The iron core of a small pulsed magnet pulls a flat steel armature, 48 mm wide, across a 0.6 mm gap; the lowest 20 mm of the armature can face the core. A pull of 20 N or more is needed, about 100 times a second. The ready-wound coil slides on from the front; it has 220 turns, carries 1.4 A at the peak, is 23.6 mm long, and needs 7.4 mm of room beside the leg that it surrounds. Taking the pole faces as datum, two vertical M3 screws hold the core to a bracket 28 mm behind them, 18 mm either side of the centre. The frame around it is 52 mm wide inside. The yearly number is 1,000, for a dry room.

Pulses at 100 Hz would drive eddy currents through solid iron, so the core is a stack of stamped M400-50A sheets, 20 mm high. I use the E of the common EI 48 lamination: its tools exist, and its open front lets the finished coil slide on.

The E is 48 wide and 32 deep. The centre leg is 16 mm, and the outer legs and the yoke are 8 each, so flux keeps the same density as it divides. The windows are 24 deep and 8 wide, enough for the coil with 0.4 and 0.6 mm to spare.

At 308 ampere-turns over two 0.6 mm gaps the field is 0.32 T. On 640 mm² of poles that gives about 26 N, neglecting the iron, and the steel is far from saturation. The 3.4 mm screw holes sit in the yoke, 18 mm from the centre to meet the bracket's. The common sheet has its holes at 20 mm, so it must be ordered without holes, and the bonded stack drilled. The poles are ground flat after stacking, and varnish binds the sheets.

CAD program (CadQuery, mm):

```python
"""Core."""

import cadquery as cq

M3_CLEAR = 3.4
CORE_W, CORE_L, CORE_LEG, CORE_WINDOW, CORE_H = 48, 32, 16, 24, 20  # the E of an EI 48 lamination
CORE_HOLES = [(-28, -18), (-28, 18)]
pole_stock = 0

windows = (
    cq.Workplane("XY")
    .rarray(1, 1.5 * CORE_LEG, 1, 2)
    .rect(2 * CORE_WINDOW, CORE_LEG / 2)
    .extrude(CORE_H)
)
holes = cq.Workplane("XY").pushPoints(CORE_HOLES).circle(M3_CLEAR / 2).extrude(CORE_H)

core = (
    cq.Workplane("XY", origin=(-CORE_L, 0, 0))
    .box(CORE_L + pole_stock, CORE_W, CORE_H, centered=(False, True, False))
    .cut(windows)
    .cut(holes)
)

result = core
```
